A round indoor robot has thin plastic covers around flat steel plates. This part ties the cover to a plate at points well above or below it.

Datum: the plate's surface, and the cover's inner wall.
- The plate has an M4 thread 27.3 mm inward from the wall. Its edge ends 0.3 mm short of the wall. At two places on the lower plate, a wheel's opening begins 5.9 mm beyond the thread, and the wheel turns 3 mm inside the opening's edge.
- The cover is 3 mm thick, curved to a radius of about 235 mm inside, with a 4.5 mm hole 54 mm from the plate's surface.
- The cover's screw goes in from outside, and nobody can reach behind the wall to hold a nut.
- People lean on the cover: 100 N inward at the screw.
- Dry indoor air.
- The same part must serve above one plate and, turned over, below another.
- 1,000 a year.

The part is an L: a foot on the plate and an upright behind the cover. It is laser-cut from 4.76 mm S235, bent once, tapped and zinc-plated.

The lean sets the thickness. The foot is weakest at its screw hole, where 11.5 mm of width is left: 100 N × 51.6 mm gives 5,160 / (11.5 × 4.76² / 6) = 119 MPa, about half of yield. The same thickness gives the M4 thread in the upright nearly seven turns, so no nut is needed.

The upright stands 0.3 mm off the wall. Across its 16 mm width the curved wall comes only 0.14 mm closer, so the edges don't touch before the screw is tightened.

The foot has a 4.5 mm hole 27 mm from the upright's face and runs on to 34 mm. Under an inward push it bears on that end, 7 mm beyond the screw, which then pulls with about 770 N. Beside a wheel the end juts about 1 mm over the opening, still clear of the wheel. There the foot bears on the opening's edge, and the screw pulls with 100 N × 54 / 5.9 = about 915 N, which an M4 screw carries easily. The upright ends 8 mm past its thread, with rounded corners. A plain symmetrical L works either way up.

The model, in build123d:

```python
"""Cover bracket. The upright's outer face is x = 0, and the foot runs toward -x."""

from build123d import *

CLEAR = {2: 2.4, 2.5: 2.9, 3: 3.4, 4: 4.5, 5: 5.5, 6: 6.6, 8: 9}  # ISO 273 clearance holes
BRACKET_T = 4.76
BRACKET_W = 16
BRACKET_FOOT = 34
BRACKET_HOLE = 27
BRACKET_RISE = 54
CUT = Mode.SUBTRACT
MIDDLE_POINT = [(0, 0)]


def outline(points, plane=Plane.XY):
    """A closed sketch. A third number at a corner is its radius or, if negative, its chamfer."""
    with BuildSketch(plane) as sketch:
        with BuildLine():
            Polyline(*[p[:2] for p in points], close=True)
        make_face()
        for x, y, size in (p for p in points if len(p) == 3):
            corner = sketch.vertices().sort_by_distance((x, y, 0))[0]
            fillet(corner, size) if size > 0 else chamfer(corner, -size)
    return sketch.sketch


def prism(points, z0, z1, plane=Plane.XY, mode=Mode.ADD):
    extrude(outline(points, plane.offset(z0)), z1 - z0, dir=plane.z_dir, mode=mode)


def boss(d, z0, z1, at=MIDDLE_POINT, plane=Plane.XY, mode=Mode.ADD):
    with BuildSketch(plane.offset(z0)) as sketch:
        with Locations(*at):
            Circle(d / 2)
    extrude(sketch.sketch, z1 - z0, dir=plane.z_dir, mode=mode)


def holes(d, z0, z1, at=MIDDLE_POINT, plane=Plane.XY):
    boss(d, z0, z1, at, plane, CUT)


def bent(line, t, z0, z1, plane):
    """A strip of sheet along a line of square corners, which is its middle; the inside radius is t."""
    sides = []
    for hand in (1, -1):
        side = []
        for k, point in enumerate(map(Vector, line)):
            legs = [(Vector(b) - Vector(a)).normalized() for a, b in zip(line[max(k - 1, 0):k + 1], line[max(k, 1):k + 2])]
            spot = point + sum((Vector(-leg.Y, leg.X) for leg in legs), Vector()) * (hand * t / 2)
            side.append((spot.X, spot.Y) + ((t if legs[0].cross(legs[1]).Z * hand > 0 else 2 * t,) if len(legs) == 2 else ()))
        sides += side[::hand]
    prism(sides, z0, z1, plane)


middle = BRACKET_T / 2
with BuildPart() as part:
    bent([(-middle, BRACKET_RISE + 8), (-middle, middle), (-BRACKET_FOOT, middle)], BRACKET_T, -BRACKET_W / 2, BRACKET_W / 2, Plane.XZ)
    fillet(part.edges().filter_by(Axis.X).group_by(Axis.Z)[-1], 3)
    holes(CLEAR[4], 0, BRACKET_T, [(-BRACKET_HOLE, 0)])
    holes(4, -BRACKET_T, 0, [(0, BRACKET_RISE)], Plane.YZ)

result = part.part
```
